- Holds a small drone's tilting camera and its servo under the nose.
- Datum: x left from the centreline, y aft, z up from the ground, in mm.
- Tilt axis: across the body at y −69.5, z 11.5. The camera's right trunnion is 3 mm thick and ends at x −17.8, with a 4.4 mm shoulder that ends at x −14.8; the housing fills x ±11.4 and tilts from level to straight down, within 10.3 of the axis but never more than 8.1 aft of it.
- Servo: x −3.4 to 11.6, y −55.6 to −39.6, z 7.4 to 15.6, inserted from the left; up to 18 mN m. Its wires leave its right end, then the bracket aft at x −10.6; the camera's lead comes through the right cheek and leaves aft at x −14.
- A separate left cover meets the bracket at x 11.8, with a screw at y −33.2, z 11.5. It carries an idler gear on a pin at y −60.25; the gear's inner face, at x 12, needs a keeper.
- A return spring's leg pushes aft at x −14.4, y −66.7, near z 5.2.
- Hangs from two upright screws at (±4.5, −32), under bosses at z 17.6.
- The body's opening is 34.9 wide and ends at z 17.85.

Trunnion, servo and cover all go on along the tilt axis, so I draw the moulding along that axis too. Bracket and right cheek then become one ABS piece, open toward the left, and the bearing lines up with the servo without adjustment.

The box is 12.4 mm high with 1.1 mm walls, and ribs inside cradle the servo. The trunnion turns in a plain 3.1 mm bore; at such slow, light motion a ball bearing would only add cost. The cheek is rounded to an 8.9 mm radius and stepped outward to give the bearing length.

One rib ends at x 11.8, 0.2 mm from the idler, and keeps it on its pin. Another, low in the cheek, takes the spring's leg.

An ear reaches under the bosses; it is 1.5 mm thick at its left end, and draft thins it to 1.4 mm at the left screw and 1.2 mm at the right. Its screw holes are slots open to the sides, so the same draw forms them. Only a small hole through the cheek's front rim needs a slide.

CAD program (CadQuery, mm):

```python
"""Camera bracket."""

import math
import cadquery as cq

WALL = 1.2
SLIP = 0.1
DRAFT, RIB_DRAFT, BOSS_DRAFT = 0.7, 0.55, 0.8
PILOT_D = 1.35
CLEAR_D = 1.9
BOSS_D = 3.8
EAR_AT = (4.5, -32)
CHEEK_Y = -67.5
TILT_Z = 11.5
TILT_Y = CHEEK_Y - 2  # ahead of the cheeks' centre, so that the housing's chin swings 1.2 clear of the ground
CAMERA_R = 8.1
TRUNNION_D = 3
CHEEK_R, CHEEK_X, BRACKET_X, CHEEK_BLEND = 8.9, 11.8, 17.3, 0.4
CHEEK_STEPS = [(14.4, 18.4), (10.6, 19.6)]
CHEEK_BAND = [(BRACKET_X - 0.4, -53.2), (BRACKET_X, -51.6)]  # the facet by which each side widens behind its cheek
CHEEK_WELL = (14.7, 5.4 - 2.4, 3) if False else (14.7, 5.4, 3)  # x, height over the axis, diameter
BRACKET_Z, BRACKET_T, BRACKET_END = (5.3, 17.7), 1.1, -35.4
LUG_Y, EAR_T, WINDOW_X = -33.2, 1.5, -9
MODULE = 0.5
GEAR_TEETH = 20
PINION_TEETH = 17
GEAR_X = 12
GEAR_W = 2.8
IDLER_Y = TILT_Y + MODULE * (GEAR_TEETH + PINION_TEETH) / 2
IDLER_RIB_Y = IDLER_Y + 0.3  # the rib whose end keeps the idler on its pin
SERVO_Y = IDLER_Y + MODULE * PINION_TEETH
SERVO_L = 16
SERVO_T = 8.2
SERVO_H = 15
SERVO_NOSE = 3.8
SERVO_X = 11.6
BIAS_WIRE = 0.3
BIAS_R = 2.7
BIAS_X = -14.4
BIAS_LEGS = (6.3, 4.4)
FAR = 100


def taper(height, draft=DRAFT):
    return abs(height) * math.tan(math.radians(draft))


def prism(y0, y1, z0, z1, start, end, true_at=None):
    """A block along X from start to end, narrowing by the draft; it has its drawn size at true_at, or at start."""
    true_at = start if true_at is None else true_at
    grow = math.copysign(1, end - start) * (true_at - start) * math.tan(math.radians(RIB_DRAFT))
    base = cq.Plane((start, (y0 + y1) / 2, (z0 + z1) / 2), (0, 1, 0), (math.copysign(1, end - start), 0, 0))
    return (
        cq.Workplane(base)
        .rect(abs(y1 - y0) + 2 * grow, abs(z1 - z0) + 2 * grow)
        .extrude(abs(end - start), taper=RIB_DRAFT)
    )


def post(y, z, d, start, end, draft=BOSS_DRAFT):
    """A round boss or cored hole along X, d across at start and narrowing toward end."""
    height = abs(end - start)
    base = cq.Plane((start, y, z), (0, 1, 0), (math.copysign(1, end - start), 0, 0))
    if draft:
        solid = cq.Solid.makeCone(d / 2, d / 2 - taper(height, draft), height)
    else:
        solid = cq.Solid.makeCylinder(d / 2, height)
    return cq.Workplane(obj=solid.moved(cq.Location(base)))


def cheek(inset=0.0):
    """A cheek with its stepped discs, or its hollow."""
    (x0, y0), (x1, y1) = CHEEK_BAND
    low, high, r = BRACKET_Z[0] + inset, BRACKET_Z[1] - inset, CHEEK_R - inset

    # the box behind the cheek
    band = (
        cq.Workplane("XY")
        .polyline([
            (inset - x0, -FAR),
            (inset - x0, y0),
            (inset - x1 - (x1 - x0), 2 * y1 - y0),
            (-FAR, 2 * y1 - y0),
            (-FAR, -FAR),
        ])
        .close()
        .extrude(FAR)
    )
    form = prism(
        CHEEK_Y, BRACKET_END - inset, low, high, inset - CHEEK_X, inset - BRACKET_X, true_at=CHEEK_X
    ).cut(band)

    # the round cheek
    half = high - TILT_Z
    bow = math.sqrt(r ** 2 - half ** 2) - inset * 0.6 + r
    radius = (half ** 2 + bow ** 2) / (2 * bow)
    start = inset - CHEEK_X
    d = 2 * (radius - taper(CHEEK_X - start, RIB_DRAFT))
    discs = [post(CHEEK_Y - r + radius, TILT_Z, d, start, inset - x0, RIB_DRAFT)]
    for d, x in CHEEK_STEPS:
        discs.append(post(CHEEK_Y, TILT_Z, d - 2 * inset, 2 - BRACKET_X, inset - x, draft=2))
    for disc in discs:
        form = form.union(disc if inset else disc.faces("<X").edges().fillet(CHEEK_BLEND))
    return form


def cheek_well():
    x, height, d = CHEEK_WELL
    r, length = (d + taper(40, 1)) / 2, FAR + CHEEK_Y - 3.5
    return cq.Workplane(
        obj=cq.Solid.makeCone(
            r, r - taper(length, 1), length, cq.Vector(-x, -FAR, TILT_Z + height), cq.Vector(0, 1, 0)
        )
    )


def cheek_fittings(body):
    """The trunnion's bearing, and the hole through the cheek's rim."""
    outer = CHEEK_STEPS[-1][1]
    mouth = GEAR_X + GEAR_W + 0.15
    bearing = post(TILT_Y, TILT_Z, TRUNNION_D + 2.4, 0.5 - outer, -mouth)
    return (
        body.union(bearing.intersect(cheek(BRACKET_T / 2)))
        .cut(post(TILT_Y, TILT_Z, TRUNNION_D + SLIP, -GEAR_X, BRACKET_T - outer, draft=0))
        .cut(post(TILT_Y, TILT_Z, TRUNNION_D + 0.7, -mouth, -mouth - 0.4, draft=45))
        .cut(cheek_well())
    )


BOX_Y = TILT_Y + CAMERA_R + 1.2
SERVO_YS = (SERVO_Y - SERVO_NOSE, SERVO_Y - SERVO_NOSE + SERVO_L)


def bracket_room(inset=BRACKET_T):
    low, high = BRACKET_Z
    box = prism(
        BOX_Y - 4 + inset, BRACKET_END - inset, low + inset, high - inset,
        CHEEK_X + 1, inset - CHEEK_BAND[0][0] + 0.3, true_at=CHEEK_X,
    )
    return box.union(cheek(inset))


def bracket_window():
    return prism(SERVO_YS[1] - 0.2, BRACKET_END + 1, TILT_Z - 2.5, TILT_Z + 2.5, -20, WINDOW_X)


def before_box():
    """Where the camera swings, in front of the servo's box."""
    return (
        cq.Workplane("XY")
        .polyline([(-CHEEK_X, -FAR), (-CHEEK_X, BOX_Y), (FAR, BOX_Y + taper(FAR + CHEEK_X)), (FAR, -FAR)])
        .close()
        .extrude(FAR, both=True)
    )


def ear_slots():
    x, y = EAR_AT
    return (
        cq.Workplane("XY", origin=(0, 0, BRACKET_Z[1] - 2))
        .pushPoints([(x + 10, y), (-x - 10, y)])
        .slot2D(CLEAR_D + 20, CLEAR_D)
        .extrude(3)
    )


def make_camera_bracket():
    """The right cheek and the servo's box."""
    low, high = BRACKET_Z
    bracket = (
        prism(BOX_Y - 1, BRACKET_END, low, high, CHEEK_X, -CHEEK_X - 1)
        .cut(before_box())
        .union(cheek())
        .cut(bracket_room())
        .cut(bracket_window())
    )
    bracket = cheek_fittings(bracket)

    # the spring's rib, the servo's cradle, the idler's rib, the cover screw's lug and the ear under the bosses
    y = TILT_Y + BIAS_R + BIAS_WIRE / 2
    spring_rib = prism(y, y + WALL, 0, TILT_Z - BIAS_LEGS[0] + 1.5, -FAR, BIAS_X + 0.8, true_at=BIAS_X)
    bracket = bracket.union(spring_rib.intersect(cheek(BRACKET_T / 2)))

    floor = SERVO_X - SERVO_H
    side = 0.5 - CHEEK_BAND[0][0]
    for way in (1, -1):
        rim, face, stub = (TILT_Z + way * z for z in (high - TILT_Z - 0.8, SERVO_T / 2 + 0.05, 2.4))
        for y, z, end in (
            (SERVO_YS[0] - 0.05 - WALL, stub, 6),
            (SERVO_Y, face, 9),
            (SERVO_YS[1] - 5.2, face, 9),
            (SERVO_Y + 3.6, stub, floor),
        ):
            bracket = bracket.union(prism(y, y + WALL, rim, z, side, end, true_at=floor))
    bracket = bracket.union(
        prism(
            SERVO_YS[1] + 0.05, BRACKET_END - 0.5, TILT_Z - WALL / 2, TILT_Z + WALL / 2,
            WINDOW_X, 6, true_at=floor,
        )
    )
    bracket = bracket.union(
        prism(IDLER_RIB_Y, IDLER_RIB_Y + WALL, low + 0.8, TILT_Z, side, CHEEK_X, true_at=floor)
    )

    lug = (
        cq.Workplane(cq.Plane((CHEEK_X, LUG_Y - 0.6, TILT_Z), (0, 1, 0), (-1, 0, 0)))
        .slot2D(5, BOSS_D)
        .extrude(4.6, taper=DRAFT)
    )
    pilot = post(LUG_Y, TILT_Z, PILOT_D + taper(5, RIB_DRAFT), CHEEK_X, CHEEK_X - 5, RIB_DRAFT)
    bracket = bracket.union(lug).cut(pilot)

    x, y = EAR_AT
    ear_end = cq.Workplane("XY").box(FAR, FAR, FAR, centered=False).translate((x + 2.2, y, high - 2))
    return (
        bracket.union(prism(BRACKET_END - 0.7, y + 2.6, high - EAR_T, high, CHEEK_X, -x - 2.2))
        .cut(ear_end)
        .cut(ear_slots())
    )


result = make_camera_bracket()
```
